The coil that releases a motor's holding brake needs a former, which also insulates it from the iron. It goes into a ring groove in the steel yoke: inner radius 21.5 mm, outer radius 30.5 mm, 14.5 mm deep from the pole face. An armature is pulled flat onto that face, so nothing may stand above it.

The coil has 760 turns of wire, 0.33 mm over its enamel, wound in even layers by machine before the former goes into the groove. Both leads leave through a 4 mm hole in the groove's floor, at radius 28. The gap outside the coil is then filled with resin.

Supply is 24 V, and the coil runs at up to 130 C. We make 8,000 brakes a year.

Room for copper is what counts here, so the walls are as thin as I dare mould them in PPS-GF40: 1 mm. Two slides form the winding space between the cheeks.

The former is 14.3 mm high and sits 0.2 mm below the pole face. Between the cheeks 12.3 mm remain, enough for 37 turns in a layer. 760 turns take 21 layers and about 7 mm, from the core at radius 22.7 to 29.7. The cheeks end at 29.9 and leave 0.6 mm to the groove's outer wall for the resin.

The bore has 0.2 mm of play on the yoke's inner pole and widens slightly from mid-height to both ends, as draft. The cheeks thin to 0.9 mm at the rim for the same reason. Corners are R0.5 inside and R1.5 outside, so the wall stays even.

A slot 3 mm wide in one cheek runs in to radius 26.5 and lies over the lead hole.

CAD program (build123d, mm):

```python
"""Brake bobbin. The coil's former, and its insulation from the yoke. The leads leave through the slot in one cheek."""

from build123d import *

GROOVE_IN = 21.5
SPOOL_H = 14.3
SPOOL_WALL = 1
SPOOL_R = 29.9
SPOOL_PLAY = 0.2
SPOOL_ROUND = SPOOL_WALL / 2
SPOOL_BORE_R, SPOOL_CORE_R = GROOVE_IN + SPOOL_PLAY, GROOVE_IN + SPOOL_PLAY + SPOOL_WALL
BRAKE_LEAD_R = 28
BRAKE_LEAD_HOLE = 4
BRAKE_LEAD_AT = (BRAKE_LEAD_R, 0)

side = [(SPOOL_BORE_R + 0.08, 0), (SPOOL_R, 0), (SPOOL_R, SPOOL_WALL - 0.1), (SPOOL_CORE_R, SPOOL_WALL)]
with BuildPart() as spool:
    with BuildSketch(Plane.XZ) as section:
        Polygon((SPOOL_BORE_R, SPOOL_H / 2), *side, *[(r, SPOOL_H - z) for r, z in reversed(side)], align=None)
        fillet(section.vertices().group_by(Axis.X)[2], SPOOL_ROUND)
        fillet(section.vertices().group_by(Axis.X)[1], SPOOL_ROUND + SPOOL_WALL)
    revolve(axis=Axis.Z)
    with BuildSketch():
        SlotCenterPoint((SPOOL_R, 0), BRAKE_LEAD_AT, BRAKE_LEAD_HOLE - 1)
    extrude(amount=SPOOL_WALL, mode=Mode.SUBTRACT)

result = spool.part
```
